A tool balancer hangs from its hook by this one shaft, and the body must turn freely below the hook.

Heights are from the face inside the body by which it hangs on the shaft.

- Body: cast aluminium, hole Ø12.3 mm, 8.5 mm thick. Below the face is a pocket 22 mm wide and 31 mm high.
- Hook: its foot is at 9.5 mm. It has a blind bore Ø12.3 mm, 18 mm deep, and a cross hole Ø5.1 mm at 17.5 mm for a 5 mm rivet. The top of its seat, from which everything hangs, is at 82.5 mm.
- Load: about 200 N in work (147 N of tool and 50 N of balancer), 1,470 N in proof, and an estimated 4 kN blow if a falling tool is caught. The rope hangs beside the hook's axis, so 15 kg tilt body, shaft and hook by 7°. Under the proof load or a blow the balancer's own weight hardly holds it back, and the tilt nears 12°: the rope leaves the drum 37 mm beside the axis and 171.5 mm below the top of the hook's seat.
- Slow turning through any angle, indoors.
- 20,000 a year.

A headed pin does the whole job: its head carries the body, and its other end is cross-riveted into the hook. Cold heading suits the plain shape, and 23MnB4 can be hardened afterwards.

The shaft is 12 mm thick, which leaves 0.3 mm of play for turning. Its weakest section is at the cross hole, where about 54 mm² remain. The 4 kN blow puts 4,000 / 54 = 74 MPa of tension there. The tilt adds bending: at the hook's foot the pull passes 73 × tan 12° = 15.5 mm beside the shaft's axis, which makes 62,000 N·mm. The bore takes this up over 17 mm, so 62,000 × 9 / 17 = 33,000 N·mm are left at the cross hole, where the section modulus is 64 mm³ in the worst direction. Together that is 33,000 / 64 + 74 = 590 MPa. The shaft must therefore be hardened to a yield of at least 640 MPa, like an 8.8 bolt, which leaves only 8% to spare; left soft, it would bend.

The aluminium under the head matters more. A 20 mm head is the largest that goes into the pocket with 1 mm to spare on each side. It bears on 195 mm², so the proof load would press with 7.5 MPa if it were spread evenly. The tilt brings it out to the head's rim, where the casting yields at about 160 MPa. The proof load then needs 1,470 / 160 = 9 mm² of the rim and the blow 25 mm². At 12° the pull passes 82.5 × tan 12° = 17.5 mm beside the axis, some 8.5 mm outside the part of the rim that bears, so the shaft also leans on both ends of its hole. At yield the hole can hold 160 × 12 × 4.25² = 35,000 N·mm. The proof load brings 12,500 N·mm and the blow 34,000 N·mm, nearly all of it. So the head holds, though a blow may leave its mark in the aluminium and widen the hole. The head is 4 mm high.

The shaft is 26.5 mm long under the head and ends 1 mm short of the bore's floor, so the rivet carries the load and the end never touches.

The model, in build123d:

```python
"""Swivel shaft."""

from build123d import *

BOSS_TOP = 97.5
SEAT_Z = 89
HOOK_Z = BOSS_TOP + 1
SWIVEL_D = 12
SWIVEL_HEAD = (20, 4)
SWIVEL_DEPTH = 17
SWIVEL_L = HOOK_Z - SEAT_Z + SWIVEL_DEPTH
HOOK_RIVET_D = 5
HOOK_RIVET_Z = 8


def rounded(corners):
    """A polygon from (x, y) or (x, y, corner radius)."""
    with BuildSketch(mode=Mode.PRIVATE) as outline:
        Polygon(*[c[:2] for c in corners], align=None)
        for x, y, r in [c for c in corners if len(c) == 3]:
            fillet(outline.vertices().sort_by_distance((x, y, 0))[0], r)
    face = outline.face()
    return face if face.normal_at().Z > 0 else -face


def revolved(corners, axis=Axis.Z):
    """A round body from its section, as (radius, place along the axis)."""
    with BuildPart(mode=Mode.PRIVATE) as body:
        with BuildSketch(Plane.XZ if axis == Axis.Z else Plane.XY):
            add(rounded(corners))
        revolve(axis=axis)
    return body.part


def swivel_section():
    r, head_r, head_h = SWIVEL_D / 2, SWIVEL_HEAD[0] / 2, SWIVEL_HEAD[1]
    return [(0, -head_h), (head_r - 1, -head_h), (head_r, 1 - head_h), (head_r, 0), (r, 0), (r, SWIVEL_L - 1), (r - 1, SWIVEL_L), (0, SWIVEL_L)]


with BuildPart() as shaft:
    add(revolved(swivel_section()))
    with Locations((0, 0, HOOK_Z - SEAT_Z + HOOK_RIVET_Z)):
        Cylinder(HOOK_RIVET_D / 2 + 0.05, SWIVEL_D + 1, rotation=(90, 0, 0), mode=Mode.SUBTRACT)

result = shaft.part
```
